- Needed: 8,000 a year, for the outer rotor of a small drone motor. The piece joins the magnet ring to the shaft and carries the propeller.
- Datum: motor foot, z up the axis.
- Steel ring: 25 outside, 22.6 bore, top at z = 16.6; it hangs from this piece.
- Fourteen magnets, each a 21-degree arc 1.08 thick, line the ring evenly. Their tops lie at z = 15.6, and they run 0.2 mm from the stator.
- Stator: 20 mm across up to z = 15.6; its coils reach 9.1 mm radius and z = 16.7. It needs cooling air.
- Shaft: 5.53 mm seat above a 7 mm collar whose top is at z = 19.8.
- Propeller rests at z = 22.5.
- Load: 0.10 N m, at 25,000 rpm.

A 0.2 mm gap leaves no room for run-out. So the spigot for the ring, the hollow, the shaft bore and the cone are all turned in one chucking, from 7075-T6.

The spigot is 22.56 mm across, leaving 0.02 mm a side for adhesive. Fourteen notches milled into its lower edge, 21.4 degrees wide and 1.5 deep, set the pitch of the magnets without a jig. Inside, a 20.8 mm bore passes the stator by 0.4 mm.

Five windows open the cone to let air out over the coils. The spokes between them are 2.4 mm wide. At the rim 0.10 N m is about 9 N, or 1.8 N a spoke, which bends each to less than 10 MPa.

The hub is 2.7 mm thick between collar and propeller, so the propeller nut clamps solid metal.

CAD program (FreeCAD, mm):

```python
"""Bell."""

from math import cos, radians, sin, tan
import FreeCAD as App
import Part
from FreeCAD import Vector

STATOR_D, STATOR_H, STATOR_Z = 20, 10, 5.6
POLES, MAGNET_T, MAGNET_ARC, AIR_GAP = 14, 1.08, 21, 0.2
BOND = 0.02  # glue line, a side
COMB_H, COMB_PLAY = 1.5, 0.4  # the bell's teeth between the magnets: height, and degrees of play in a notch
MOTOR_D, RING_Z, RING_H = 25, 4.6, 12
RING_BORE = STATOR_D + 2 * (AIR_GAP + MAGNET_T + BOND)  # leaves a wall of 1.2, which carries the magnets' flux below the steel's knee
RING_TOP = RING_Z + RING_H
SPIGOT_Z = STATOR_Z + STATOR_H
COMB_Z = SPIGOT_Z - COMB_H
BELL_BORE, BELL_EAVE, BELL_CEILING_D, BELL_CEILING = 20.8, 17.5, 10.8, 19.8
BELL_CONE = ((12.5, 17.2), (11.8, 18.1), (4.8, 22.2))
SEAT_Z, LEDGE_Z = 22.5, 17.3
SPOKES, SPOKE_W, BELL_HUB_R, WINDOW_R = 5, 2.4, 4.4, 1.6
SHAFT_SEAT_D = 5.5
LEAD_IN = 0.3


def on_arm(angle, along):
    """The point (x, y) that lies this far along a ray from the axis at this angle."""
    return along * cos(radians(angle)), along * sin(radians(angle))


def prism(points, z, height):
    """An upright block on the outline (x, y), from this z up."""
    outline = [Vector(x, y, z) for x, y in points]
    return Part.Face(Part.makePolygon(outline + outline[:1])).extrude(Vector(0, 0, height))


def section(points):
    """The half section (radius, height) of a round piece, standing in the XZ plane."""
    outline = [Vector(r, 0, z) for r, z in points]
    return Part.Face(Part.makePolygon(outline + outline[:1]))


def bell_window():
    """The opening between two spokes, open to the outside."""
    apex, slope, far = SPOKE_W / 2 / sin(radians(180 / SPOKES)), tan(radians(180 / SPOKES)), MOTOR_D / 2 + 3
    side = [(BELL_HUB_R, (BELL_HUB_R - apex) * slope), (far, (far - apex) * slope)]
    block = prism([*side, *((x, -y) for x, y in side[::-1])], LEDGE_Z, SEAT_Z - LEDGE_Z)
    corners = [e for e in block.Edges if e.BoundBox.ZLength > 1 and e.CenterOfMass.x < BELL_HUB_R + 1]
    return block.makeFillet(WINDOW_R, corners)


def magnet_notch():
    """The notch that sets one magnet between two teeth of the bell."""
    half = (MAGNET_ARC + COMB_PLAY) / 2
    corners = [on_arm(s * half, r) for s, r in ((-1, BELL_BORE / 2 - 2), (-1, MOTOR_D / 2 + 2), (1, MOTOR_D / 2 + 2), (1, BELL_BORE / 2 - 2))]
    return prism(corners, COMB_Z, COMB_H)


origin, axis = Vector(0, 0, 0), Vector(0, 0, 1)
bore, spigot, lead = SHAFT_SEAT_D / 2, RING_BORE / 2 - BOND, LEAD_IN
body = section([(bore, SEAT_Z), (BELL_CONE[-1][0], SEAT_Z), *BELL_CONE[::-1], (MOTOR_D / 2, RING_TOP), (spigot, RING_TOP), (spigot, COMB_Z + 0.2), (spigot - 0.2, COMB_Z),
                (BELL_BORE / 2, COMB_Z), (BELL_BORE / 2, BELL_EAVE), (BELL_CEILING_D / 2, BELL_CEILING), (bore + lead, BELL_CEILING), (bore, BELL_CEILING + lead)])
window, notch = bell_window(), magnet_notch()
bell = body.revolve(origin, axis, 360)
bell = bell.cut([window.rotated(origin, axis, k * 360 / SPOKES) for k in range(SPOKES)])
bell = bell.cut([notch.rotated(origin, axis, k * 360 / POLES) for k in range(POLES)])

result = bell.removeSplitter()
Part.show(result)
```
